In a peristaltic pump head, three rollers press a 9.6 mm silicone tube against a round race. This part is the housing's rear half. Depths run rearward from the halves' joint, x and y from the rotor's axis.

- Race: radius 27.5 mm, 8 mm deep; rollers pass 3.8 mm inside.
- Tube: leaves upward at x ±6, y 43; hold it against 28 N.
- Rotor plates: 48 mm across, to depth 11.1.
- Shaft bush: 28.1 ±0.02 mm flange, rear face at depth 20, six notches; 18.5 mm nose behind. It must not turn.
- Drive: four 9.2 mm cups, floors at depth 25, at x ±32, y −12 and 29. Two #8-32 screws clamp 600 N each.
- Front half: 7.7 mm sockets on those centres; 6 mm wide spring arms at 30° and 150°, radius 32 to 35.4, barbs at depth 12.9.
- Liquid visible; wiped with mild detergent; 2,000 a year.

Clear polycarbonate shows the tube, and injection moulding suits this many curved seats at 2,000 a year. It is annealed, because moulding stress added to that of bush and screws invites crazing.

Each tube groove is 9.3 mm across and split on the joint, so closing the halves pinches the 9.6 mm tube.

The bush presses into a straight 28 mm land, 3 mm long, against a lip. Moulding holds the land to ±0.078 mm, so the grip may fall to 0.002 mm; six keys in the bush's notches then stop it turning.

Four bosses, braced by ribs, end 8.9 mm across to enter the cups. Round the 4.4 mm screw hole that leaves 47 mm², so 600 N gives 13 MPa. At the joint, 7.5 mm spigots locate the front half.

The spring arms pass through windows in the web and catch behind two ribs. The ribs' ends slope, so a firm pull frees them.

The part in build123d (millimetres):

```python
"""Rear housing."""

from math import atan2, degrees, hypot, radians, tan
from build123d import *

POSTS = [(x, y) for x in (-32, 32) for y in (-12, 29)]
TUBE_BORE, TUBE_WALL = 4.8, 2.4
TUBE_D = TUBE_BORE + 2 * TUBE_WALL
RACE_R = 27.5
RACE_H = 8
GROOVE_D, GROOVE_X, GUIDE_D, NECK_TOP, NECK_W, NECK_LIP = 9.3, 6, 15.2, 43, 28, 3
SPLIT_Y, DRAFT = -25, 1
RING_R, RING_H, STEP_R, STEP_H, HUB_R, HUB_H = 31.5, 11, 28, 16.5, 17.5, 21.5
RECESS_R, RECESS_H, SEAT_H, WINDOW_D = 25, 13.5, 20, 25.5
WEB_T, WEB_W, RIB_T, RIB_FOOT = 3, 68, 2.2, 21
REAR_BOSS_D = 9.4
BOSS_HOLE = 4.4
SPIGOT_D = 7.5
SPIGOT_H = 3
SPIGOT_LEAD = 0.25
SNAPS = (30, 150)
SNAP_R = 32.5
SNAP_L = 12
SNAP_W = 6
SNAP_T = 2.6
CATCH_W = 2.4
BARB_SLOPE = tan(radians(30))  # of the face that holds: it lets go at a pull, whatever the friction
BUSH_D = 28
BUSH_L = 7.1
BUSH_HUB_L = 2.6
BUSH_LAND = 3
NOTCH_R, NOTCH_DEPTH, NOTCHES = 1.5, 1, 6  # keys of the housing lie in the bush's notches
CHAMFER = 0.4
UP = (Align.CENTER, Align.CENTER, Align.MIN)
DOWN = (Align.CENTER, Align.CENTER, Align.MAX)


def turned(*outline):
    """A round body about Z, from its (radius, z) outline."""
    with BuildPart() as body:
        with BuildSketch(Plane.XZ):
            Polygon(*outline, align=None)
        revolve(axis=Axis.Z)
    return body.part


LOOP_R = RACE_R - TUBE_D / 2
GUIDE_R = (GROOVE_X**2 + NECK_TOP**2 - LOOP_R**2) / (2 * (LOOP_R - GROOVE_X))
GUIDE_ARC = degrees(atan2(NECK_TOP, GROOVE_X + GUIDE_R))


def guide(d, past=0):
    """Half a round channel that leaves the race on a tangent and ends upright at the top of the neck."""
    centre = Axis((GROOVE_X + GUIDE_R, NECK_TOP, 0), (0, 0, 1))
    with BuildPart() as channel:
        with BuildSketch(Plane.XZ.offset(-NECK_TOP)):
            with Locations((GROOVE_X, 0)):
                Circle(d / 2)
            split(bisect_by=Plane.XZ, keep=Keep.BOTTOM)
        revolve(axis=centre, revolution_arc=GUIDE_ARC + past)
    return channel.part.rotate(centre, -past)


def rib(reach, height):
    with BuildPart() as gusset:
        with BuildSketch(), Locations((RIB_FOOT, 0)):
            Rectangle(reach - RIB_FOOT, RIB_T, align=(Align.MIN, Align.CENTER))
        extrude(amount=height, taper=DRAFT / 2)
        split(bisect_by=Plane((RIB_FOOT, 0, STEP_H - 0.5), z_dir=(STEP_H - height, 0, reach - RIB_FOOT)), keep=Keep.BOTTOM)
    return gusset.part


def housing_outside(boss_d, boss_h):
    """Both halves part on z = 0 and have their neck toward +Y."""
    lean = tan(radians(DRAFT))
    spout = guide(GUIDE_D, -2)
    with BuildPart() as half:
        with BuildSketch(Plane.XZ) as section:
            Polygon((0, 0), (RING_R, 0), (RING_R - lean * RING_H, RING_H), (STEP_R, RING_H), (STEP_R - lean * (STEP_H - RING_H), STEP_H),
                    (HUB_R, STEP_H), (HUB_R - lean * (HUB_H - STEP_H), HUB_H), (WINDOW_D / 2 + 0.05, HUB_H), (WINDOW_D / 2, SEAT_H), (0, SEAT_H), align=None)
            fillet([v for v in section.vertices() if v.X > BUSH_D / 2 and v.Y > 0], 1.2)
        revolve(axis=Axis.Z)
        with BuildSketch():  # the web between neck and bosses
            (x, low), (_, high) = POSTS[2:]
            with BuildLine():
                Polyline((0, low), (WEB_W / 2, low), (WEB_W / 2, high), (x - 3, high + 1))
                RadiusArc((x - 3, high + 1), (NECK_W / 2 - 0.5, NECK_TOP - 1), 18)
                Line((NECK_W / 2 - 0.5, NECK_TOP - 1), (0, NECK_TOP - 1))
                mirror(about=Plane.YZ)
            make_face()
        extrude(amount=WEB_T, taper=DRAFT)
        with BuildSketch(), Locations((0, NECK_TOP - NECK_LIP / 2)):
            Rectangle(NECK_W, NECK_LIP)
        extrude(amount=GUIDE_D / 2 + 0.4, taper=3 * DRAFT)
        add([spout, spout.mirror(Plane.YZ)])
        for x, y in POSTS:
            add(rib(hypot(x, y), boss_h - 1), rotation=(0, 0, degrees(atan2(y, x))))
        with Locations(*POSTS):
            Cone(boss_d / 2, boss_d / 2 - 0.6 * lean * boss_h, boss_h, align=UP)
    return half.part


def snap_prism(width, *outline):
    """A (radius, z) outline on +X, whose sides close toward -Z."""
    with BuildPart() as prism:
        with BuildSketch(Plane.XZ):
            Polygon(*outline, align=None)
        extrude(amount=width, both=True)
        for side in (-1, 1):
            split(bisect_by=Plane((0, side * width / 2, 0), z_dir=(0, side, -tan(radians(DRAFT)))), keep=Keep.BOTTOM)
    return prism.part


def at_snaps(shape):
    return [Rotation(0, 0, angle) * shape for angle in SNAPS]


def catch():
    """A rib on the rear half's ring; the barb rides along it and drops behind its end."""
    with BuildPart() as ridge:
        with BuildSketch(), Locations((RACE_R, 0)):
            Rectangle(SNAP_R + 0.1 - RACE_R, CATCH_W, align=(Align.MIN, Align.CENTER))
        extrude(amount=SNAP_L + 1, taper=DRAFT / 2)
        split(bisect_by=Plane((SNAP_R, 0, SNAP_L), z_dir=(1, 0, BARB_SLOPE)), keep=Keep.BOTTOM)
    return ridge.part


def housing_room(boss_h):
    """Race, plate recess, the bush's seat with its keys, the two tube grooves and the screw holes."""
    lean, seat, seat_l = tan(radians(DRAFT)), BUSH_D / 2, BUSH_L - BUSH_HUB_L
    groove = guide(GROOVE_D, 1)
    with BuildPart() as room:
        with BuildSketch(Plane.XZ) as section:
            Polygon((0, 0), (RACE_R, 0), (RACE_R - 0.6 * lean * RACE_H, RACE_H), (RECESS_R, RACE_H), (RECESS_R - lean * (RECESS_H - RACE_H), RECESS_H),
                    (seat + CHAMFER, RECESS_H), (seat, SEAT_H - BUSH_LAND), (seat, SEAT_H), (0, SEAT_H), align=None)
            fillet([v for v in section.vertices() if v.X > HUB_R and v.Y > 0], 0.6)
        revolve(axis=Axis.Z)
        with Locations((0, 0, SEAT_H)), PolarLocations(seat - NOTCH_DEPTH + NOTCH_R, NOTCHES):
            Cone(NOTCH_R - 0.3, NOTCH_R - 0.15, seat_l - 1, align=DOWN, mode=Mode.SUBTRACT)
        add([groove, groove.mirror(Plane.YZ)])
        with Locations(*[(x, y, -SPIGOT_H) for x, y in POSTS]):
            Cone(BOSS_HOLE / 2 + 0.26, BOSS_HOLE / 2, boss_h + SPIGOT_H, align=UP)
    return room.part


def rear_outside():
    near, far = SNAP_R + 0.1, SNAP_R + SNAP_T + 0.8  # the windows through which the arms pass
    with BuildPart() as half:
        add(housing_outside(REAR_BOSS_D, -SPLIT_Y))
        add(at_snaps(snap_prism(SNAP_W + 0.6, (near, 0), (far, 0), (far + 0.05, WEB_T), (near - 0.05, WEB_T))), mode=Mode.SUBTRACT)
        add(at_snaps(catch()))
    return half.part


with BuildPart() as half:
    add(rear_outside())
    with Locations(*POSTS):
        r = SPIGOT_D / 2
        add(turned((0, -SPIGOT_H), (r - SPIGOT_LEAD, -SPIGOT_H), (r, 1 - SPIGOT_H), (r, 0), (0, 0)))
    add(housing_room(-SPLIT_Y), mode=Mode.SUBTRACT)

result = half.part
```
